- Drives the output gear of a micro servo, so it carries the highest tooth load in the train: 112 N square to the flank at stall, 0.127 N m.
- Datum: axis of its fixed, hardened Ø0.99 pin; top of the gear below at z = 0. The case closes the space at z = 4.75; 0.1 end play.
- Both mating gears share one axis, 4.35 mm away.
- Driving pinion: 12 teeth, module 0.20, 25°, shift +0.6, z = -0.15 to 1.6.
- Driven output wheel: 25 teeth, module 0.25, 25°, shift -0.51, z = 1.75 to 4.55.
- Room: radius 3.6 up to z = 2.05, except for a Ø1.42 hub that turns 4.05 mm away; radius 2.05 above.
- Greased; 10,000 a year.

At 112 N the pinion needs all the width it can get. Its teeth run from the wheel up to z = 4.55, so the output wheel bears over its full 2.8 mm. Ten teeth of module 0.25, shifted by +0.5, leave 0.54 of wall over the 1.0 bore.

The wheel has 32 teeth. Its shift of -0.8 fits it to the 4.35 centres, and its teeth are thinned by 0.2 module for backlash. A root arc 0.6 module high eases the stress where thinning weakens them. The wheel is 1.5 wide, cored from below to a 0.5 web.

Wheel and pinion are moulded as one piece in 16MnCr5 powder, so no pressed joint carries the torque. The bore is sized and the gear is then case-hardened for the flanks and the pin.

A 1.8 hub, 0.1 high, keeps the teeth off the case at the top.

The model, in build123d:

```python
"""Gear 4."""

import math
from collections import namedtuple
from build123d import *

BOTTOM_H, MIDDLE_H, TOP_H = 5.3, 8.1, 4.4
TOWER_H = 4.7
ROOF = 0.5
FINE_LEAD_IN = 0.15                           # on both halves of a fit whose walls or pins have no room for more
WELL_DEPTH = 0.7
Mesh = namedtuple("Mesh", "module pinion wheel pressure_angle pinion_addendum pinion_dedendum pinion_shift wheel_shift wheel_thinning wheel_root_arc face")
MESHES = [                                    # from the motor to the output, 340 to 1; backlash 0.02, and 0.045 in the last two
    Mesh(0.15, 10, 34, 20, 0.85, 1.25, 0.60, -0.60, 0.07, 0.3, 0.5),
    Mesh(0.15, 11, 43, 20, 0.95, 1.25, 0.50, -0.50, 0.07, 0.3, 0.5),
    Mesh(0.15, 12, 46, 20, 0.92, 1.25, 0.60, -0.60, 0.07, 0.3, 0.9),
    Mesh(0.20, 12, 32, 25, 0.85, 1.35, 0.60, -0.80, 0.20, 0.6, 1.5),
    Mesh(0.25, 10, 25, 25, 0.85, 1.35, 0.50, -0.51, 0.20, 0.6, 2.8),
]
PINION_THINNING, PINION_ROOT_ARC, WHEEL_DEDENDUM = 0.07, 0.15, 1.25
RIM, WEB_T, RECESS_HUB_D = 2.7, 0.5, 2.4      # wide wheels are cored out from below; the rim in modules
PIN_1_D = 0.8
PIN_2_D = 1
END_PLAY = 0.1
WHEEL_GAP = 0.15
WASHER = (1.05, 2, 0.15)                      # bore, outside, thickness; a thinner or thicker one sets the end play
SHIM = (4.05, 4.8, 0.15)
UPPER_BEARING, LOWER_BEARING = (4, 7, 2), (1.5, 5, 2)  # MR74 and 691X, both open
HUB_1_D, HUB_2_D, HUB_3_D, HUB_4_D = 1.42, 1.55, 2.05, 1.8  # thrust faces, inside the pinions' roots so that the mould draws
HUB_H = 0.1
MIDDLE_Z = BOTTOM_H
TOP_Z = MIDDLE_Z + MIDDLE_H
TOWER_Z = TOP_Z + TOP_H + TOWER_H
CEILING_Z = TOP_Z + TOP_H - ROOF
DECK_Z = TOP_Z
WELL_Z = DECK_Z - WELL_DEPTH
UPPER_BEARING_Z = TOWER_Z - ROOF - UPPER_BEARING[2]
GEAR_1_Z = WELL_Z + WASHER[2]
GEAR_2_Z = DECK_Z + WASHER[2]
GEAR_3_Z = GEAR_2_Z + MESHES[1].face + WHEEL_GAP
GEAR_4_Z = GEAR_3_Z + MESHES[2].face + WHEEL_GAP
SHIM_Z = UPPER_BEARING_Z - END_PLAY / 2 - SHIM[2]
OUTPUT_Z = SHIM_Z - MESHES[4].face
TOP_WASHER_Z = CEILING_Z - END_PLAY - WASHER[2]
Gear = namedtuple("Gear", "stage height hub_d hub_h bore from_above")
GEARS = [
    Gear(0, TOP_WASHER_Z - GEAR_1_Z, HUB_1_D, TOP_WASHER_Z - GEAR_3_Z, PIN_1_D, False),
    Gear(1, GEAR_4_Z - GEAR_2_Z, HUB_2_D, HUB_H, PIN_2_D, False),
    Gear(2, OUTPUT_Z - END_PLAY / 2 - GEAR_3_Z, HUB_3_D, HUB_H, LOWER_BEARING[0], True),
    Gear(3, UPPER_BEARING_Z - END_PLAY - GEAR_4_Z, HUB_4_D, HUB_H, PIN_2_D, False),
]
UP = (Align.CENTER, Align.CENTER, Align.MIN)
DOWN = (Align.CENTER, Align.CENTER, Align.MAX)


def polar(radius, angle):
    return radius * math.cos(angle), radius * math.sin(angle)


def involute_teeth(mesh, count, shift, addendum, dedendum, thinning, root_arc, first):
    """Spur teeth with round roots; first is the angle of one tooth."""
    module, angle = mesh.module, math.radians(mesh.pressure_angle)
    pitch_r = module * count / 2
    base_r = pitch_r * math.cos(angle)
    tip_r, root_r = pitch_r + module * (addendum + shift), pitch_r - module * (dedendum - shift)
    foot_r = root_r + root_arc * module
    start_r = max(base_r, foot_r)
    thickness = module * (math.pi / 2 + 2 * shift * math.tan(angle) - thinning)

    def half(r):
        roll = math.acos(base_r / r)
        return thickness / (2 * pitch_r) + math.tan(angle) - angle - math.tan(roll) + roll

    with BuildSketch() as sketch:
        with BuildLine():
            for k in range(count):
                at, pitch = first + 2 * math.pi * k / count, 2 * math.pi / count
                for side in (-1, 1):
                    ThreePointArc(*[polar(r, at + side * half(r)) for r in (start_r, (start_r + tip_r) / 2, tip_r)])
                    if start_r > foot_r:
                        Line(*[polar(r, at + side * half(start_r)) for r in (foot_r, start_r)])
                ThreePointArc(*[polar(tip_r, at + side * half(tip_r)) for side in (-1, 0, 1)])
                ThreePointArc(polar(foot_r, at + half(start_r)), polar(root_r, at + pitch / 2), polar(foot_r, at + pitch - half(start_r)))
        make_face()
    return sketch.sketch


def pinion_teeth(mesh):
    """A tooth points along +x."""
    return involute_teeth(mesh, mesh.pinion, mesh.pinion_shift, mesh.pinion_addendum, mesh.pinion_dedendum, PINION_THINNING, PINION_ROOT_ARC, 0)


def wheel_teeth(mesh):
    """A gap points along -x."""
    return involute_teeth(mesh, mesh.wheel, mesh.wheel_shift, 1, WHEEL_DEDENDUM, mesh.wheel_thinning, mesh.wheel_root_arc, math.pi + math.pi / mesh.wheel)


def wheel_recess(mesh):
    """The ring between a wheel's hub and its rim."""
    with BuildSketch() as sketch:
        Circle(mesh.module * (mesh.wheel / 2 - WHEEL_DEDENDUM + mesh.wheel_shift - RIM))
        Circle(RECESS_HUB_D / 2, mode=Mode.SUBTRACT)
    return sketch.sketch


def mouth(diameter, lead_in, align):
    """Cuts the lead-in of a bore: UP for one that runs up from here, DOWN for one that runs down."""
    radii = diameter / 2 + lead_in, diameter / 2
    Cone(*(radii if align == UP else radii[::-1]), lead_in, align=align, mode=Mode.SUBTRACT)


gear = GEARS[3]
bored = True

mesh = MESHES[gear.stage]
wheel, pinion = wheel_teeth(mesh), pinion_teeth(MESHES[gear.stage + 1])
with BuildPart() as part:
    extrude(wheel, amount=mesh.face, dir=(0, 0, 1))
    extrude(pinion, amount=gear.height - gear.hub_h, dir=(0, 0, 1))
    with Locations((0, 0, gear.height)):
        Cylinder(gear.hub_d / 2, gear.hub_h, align=DOWN)
    if mesh.face > WEB_T:
        extrude(wheel_recess(mesh), amount=mesh.face - WEB_T, dir=(0, 0, 1), mode=Mode.SUBTRACT)
    if bored:
        Hole(gear.bore / 2)
        with Locations((0, 0, gear.height if gear.from_above else 0)):
            mouth(gear.bore, FINE_LEAD_IN, DOWN if gear.from_above else UP)

result = part.part
```
